On the right flank of a robot's sheet hull, behind the gearbox, something must carry the rear lid's edge and the bumper's right end. Measure y aft from the front axle's datum, z up from the floor, and outward from the hull's 2 mm wall.

The lid's underside falls from z 179.5 at y 366 to 165.5 at y 552, and its height sets a gasket's squeeze. Its 7 mm holes are 5 out, at y 411 and 532, for M6 x 10 screws. The bumper, 3 mm thick, stands against the plane y 552, with 7 mm holes 5.5 out at z 141 and 154, for M6 x 12. The wall has 4.5 mm holes at (437, 89), (384, 140) and (437, 150), for M4 x 8 from inside.

The gearbox ends at y 363. The stern slopes from (467, 54) to (552, 131). Stay within the lid's edge, 11 out. Towing pulls 100 N aft at z 125. The outside is seen and hosed. 20 a year.

The lid's height sets the gasket, so one machined edge should carry it. I mill this piece from 10 mm 6061 plate: an M6 thread 5 mm from the wall then has 2 mm of metal on either side, and the face stays inside the lid's edge.

The top edge follows the lid's fall. The front edge at y 366 clears the gearbox by 3 mm, the bottom runs at z 68, and the rear follows the stern's slope up to y 552.

Solid, it would be needlessly heavy. Two pockets are cut 8 mm deep from the hull side, where nobody sees them, and leave a 2 mm skin. Solid metal stays round every screw, with a 22 mm wide rib for the two wall screws at y 437.

Lid threads are 10 mm deep and bumper threads 11. The three M4 holes from the wall are blind and flat-bottomed, which leaves about 1.5 mm behind the visible face, so no water gets in through that face. It could still creep between this piece and the wall to the 4.5 mm holes, so I bond the piece to the wall with polyurethane as it is screwed on, all round its edge and round each screw, which seals them.

The part in build123d (millimetres):

```python
"""Right rear cheek. y and z are the brief's; x runs from the robot's middle, so the hull's wall ends at x -125 and outward is -x. Drawn for the left side, then mirrored."""

from collections import namedtuple
from math import cos, radians, sin, tan
from build123d import *

SIDES = (-1, 1)
UP = (0, 0, 1)
OUT = (1, 0, 0)
IN = (-1, 0, 0)
AFT = (0, 1, 0)
PITCH = {3: 0.5, 4: 0.7, 5: 0.8, 6: 1, 8: 1.25, 10: 1.5, 12: 1.5, 20: 1.5}
Tap = namedtuple("Tap", "at way m depth")  # mouth, the way it opens, thread, length of thread
POCKET_R = 6.5
HULL_X = 125
HULL_REAR = 467
CHEEK_T = 10
CHEEK_SKIN = 2
COVER_SCREW_X = 130.5
SLOPE, GASKET_GAP = 4.3, 2.5
PROW_Y = -52
PROW_TOP = 153
STERN_Y, STERN_TOP, STERN_KNEE, STERN_HEEL = 552, 163, 131, 54
BUMPER_SCREW_ZS = (141, 154)
REAR_CHEEK_Y = 366
REAR_CHEEK_Z = 68
REAR_LID_SCREWS = (142, 20)
CHEEK_SCREWS, REAR_CHEEK_SCREWS = [(10, 125), (120, 140), (232, 161)], [(437, 89), (384, 140), (437, 150)]
REAR_CHEEK_POCKETS = [[(373, 75), (425, 75), (425, 158), (394, 158), (394, 130), (373, 130)], [(447, 85), (488, 85), (534, 127), (523, 148), (523, 160), (447, 165)]]
MAST_Y = 299
LID_SCREW_X = HULL_X + CHEEK_T / 2


def roof(y, up=0):
    """Height of the face that the gaskets lie on, or of one so far above it."""
    return (PROW_TOP + (y - PROW_Y) * tan(radians(SLOPE)) if y < MAST_Y else STERN_TOP + (STERN_Y - y) * tan(radians(SLOPE))) + up / cos(radians(SLOPE))


def on_roof(end, along, up=0):
    """y and z of a place along that face, from the prow (end -1) or the stern (end 1)."""
    y = (PROW_Y if end < 0 else STERN_Y) - end * (along * cos(radians(SLOPE)) - up * sin(radians(SLOPE)))
    return y, roof(y, up)


LID_WAY, REAR_LID_WAY = ((0, s * sin(radians(SLOPE)), cos(radians(SLOPE))) for s in SIDES)
REAR_CHEEK_TAPS = [*(Tap((LID_SCREW_X, *on_roof(1, along, GASKET_GAP)), REAR_LID_WAY, 6, 10) for along in REAR_LID_SCREWS), *(Tap((COVER_SCREW_X, STERN_Y, z), AFT, 6, 11) for z in BUMPER_SCREW_ZS)]
CHEEK_WALL_TAPS, REAR_CHEEK_WALL_TAPS = ([Tap((HULL_X, y, z), IN, 4, 7.1) for y, z in screws] for screws in (CHEEK_SCREWS, REAR_CHEEK_SCREWS))


def facing(point, way=UP):
    """A place whose z points that way; its x points up where it can."""
    return Location(Plane(point, x_dir=UP if abs(way[2]) < 1e-6 else OUT, z_dir=way))


def outline(points, radii=0):
    """A closed outline with a radius at each corner."""
    radii = radii if isinstance(radii, list) else [radii] * len(points)
    with BuildSketch() as sketch:
        with BuildLine():
            Polyline(*points, close=True)
        make_face()
        for point, radius in zip(points, radii):
            if radius:
                fillet(sketch.vertices().sort_by_distance((*point, 0))[0], radius)
    face = sketch.face()
    return face if face.normal_at().Z > 0 else -face


def drill_depth(m, depth):
    return round(depth + 1.5 * PITCH[m] + 0.3, 1)


def tap_drill(m):
    return {8: 6.8}.get(m, m - PITCH[m])


def tapped(taps, point=0.6):
    """Cutters for blind threads, with the tap drill's hole under them. point: the height of its cone over its radius."""
    cutters = []
    for tap in taps:
        core, deep = tap_drill(tap.m) / 2, drill_depth(tap.m, tap.depth)
        with BuildPart() as cutter:
            revolve(Plane.XZ * outline([(0, 1), (tap.m / 2, 1), (tap.m / 2, -tap.depth), (core, -tap.depth), (core, -deep), (0, -deep - point * core)]), Axis.Z)
        cutters.append(facing(tap.at, tap.way) * cutter.part)
    return cutters


def rear_cheek_outline():
    heel = HULL_REAR + (REAR_CHEEK_Z - STERN_HEEL) * (STERN_Y - HULL_REAR) / (STERN_KNEE - STERN_HEEL)
    return outline([(REAR_CHEEK_Y, roof(REAR_CHEEK_Y, GASKET_GAP)), (REAR_CHEEK_Y, REAR_CHEEK_Z), (heel, REAR_CHEEK_Z), (STERN_Y, STERN_KNEE), (STERN_Y, roof(STERN_Y, GASKET_GAP))], [0, 4, 4, 4, 0])


def make_left_rear_cheek():
    with BuildPart() as cheek:
        extrude(Plane.YZ.offset(HULL_X) * rear_cheek_outline(), CHEEK_T)
        for pocket in REAR_CHEEK_POCKETS:
            extrude(Plane.YZ.offset(HULL_X) * outline(pocket, POCKET_R), CHEEK_T - CHEEK_SKIN, mode=Mode.SUBTRACT)
        add(tapped(REAR_CHEEK_TAPS), mode=Mode.SUBTRACT)
        add(tapped(REAR_CHEEK_WALL_TAPS, point=0), mode=Mode.SUBTRACT)  # flat-bottomed behind the polished face
    return cheek.part


piece = make_left_rear_cheek()

with BuildPart() as other:
    add(mirror(piece, Plane.YZ, mode=Mode.PRIVATE))

result = other.part
```
